Four spring test probes have to meet the pins of a plug, pushed there by an air slide. Design their holder, 120 a year. It stands on the end of a metal arm 36 mm wide, with two M4 threads 26 mm apart across the arm and 10 mm deep. The plug's pins lie 30 mm above the arm's top, in a row with 4 mm between them, centred on the arm. Each probe sits in a bought press-in socket for a 2.5 mm hole and has a 1.5 N spring; the socket's body is 22 mm long. The pins carry up to 30 V and must not touch each other or the arm. If the slide meets an obstacle, it pushes with 97 N.

The holder must insulate and keep four fine bores in place, so I mill it from acetal, which needs no sleeves round the sockets. It is 36 mm wide like the arm and 22 mm long, so the sockets are held over their whole body.

The bores are 2.5 mm H7 with a small lead-in, 30 mm above the foot. At 4 mm pitch, 1.5 mm of acetal stays between them. The block is 37 mm high, which leaves 5.75 mm over the bores.

Two long M4 screws pass from top to bottom on either side of the row, 3.5 mm clear of the outer bores. They clamp the whole height and put no thread into plastic. If the slide hits something, 97 N at 30 mm tips the block about its edge, 11 mm from the screws: 97 x 30/11 = 265 N, shared by two screws.

The model, in build123d:

```python
"""Probe block."""

from build123d import *

PLUG_Z = 16
POCKET = 10
FIXTURE_T = 10
BASE_H = 40
NEST_H = 18
CYLINDER = (112, 68, 48)
ARM_W = 36
ARM_H = 20
PROBE_BLOCK_L = 22
PROBES = (-6, -2, 2, 6)
ARM_Z = FIXTURE_T + CYLINDER[2] / 2
NEST_Z = FIXTURE_T + BASE_H
PROBE_Z = NEST_Z + NEST_H - POCKET + PLUG_Z - ARM_Z - ARM_H / 2


def pair(a, b=0, at=(0, 0)):
    return [(at[0] + i * a / 2, at[1] + i * b / 2) for i in (-1, 1)]


WAYS = {"+x": (1, 0, 0), "-x": (-1, 0, 0), "+y": (0, 1, 0), "-y": (0, -1, 0), "+z": (0, 0, 1), "-z": (0, 0, -1)}


def facing(origin, z, x):
    return Location(Plane(origin, x_dir=WAYS[x], z_dir=WAYS[z]))


def on(way, level, points, along=None):
    """Places on the face that looks this way at this level; points give the other two coordinates."""
    k = "xyz".index(way[1])
    return [facing((*p[:k], level, *p[k:]), way, along or ("+y" if k == 0 else "+x")) for p in points]


PROBE_BLOCK_SCREWS = pair(26)
CLEARANCE_HOLE = {3: 3.4, 4: 4.5, 5: 5.5, 6: 6.6, 8: 9}
CUT = Mode.SUBTRACT
DOWN = (Align.CENTER, Align.CENTER, Align.MAX)


def block(x, y, z, mode=Mode.ADD, r=0, about=Axis.Z):
    """A box; each side is a pair of limits or a size about zero. r rounds the edges along one axis."""
    limits = [sorted(v) if isinstance(v, tuple) else (-v / 2, v / 2) for v in (x, y, z)]
    solid = Solid.make_box(*(b - a for a, b in limits), Plane(tuple(a for a, _ in limits)))
    add(solid.fillet(r, solid.edges().filter_by(about)) if r else solid, mode=mode)


def bore(places, d, depth):
    with Locations(*places):
        Cylinder(d / 2, depth, align=DOWN, mode=CUT)


def seat(places, d, depth, lead_in=0.4):
    """A fitting bore, H7, with its lead-in."""
    bore(places, d, depth)
    with Locations(*places):
        Cone(d / 2, d / 2 + lead_in, lead_in, align=DOWN, mode=CUT)


def clear(places, m, depth):
    bore(places, CLEARANCE_HOLE[m], depth)


with BuildPart() as part:
    block(ARM_W, PROBE_BLOCK_L, (0, PROBE_Z + 7), r=2)
    clear(on("+z", PROBE_Z + 7, PROBE_BLOCK_SCREWS), 4, PROBE_Z + 7)
    seat(on("+y", PROBE_BLOCK_L / 2, [(x, PROBE_Z) for x in PROBES]), 2.5, PROBE_BLOCK_L, lead_in=0.15)

result = part.part
```
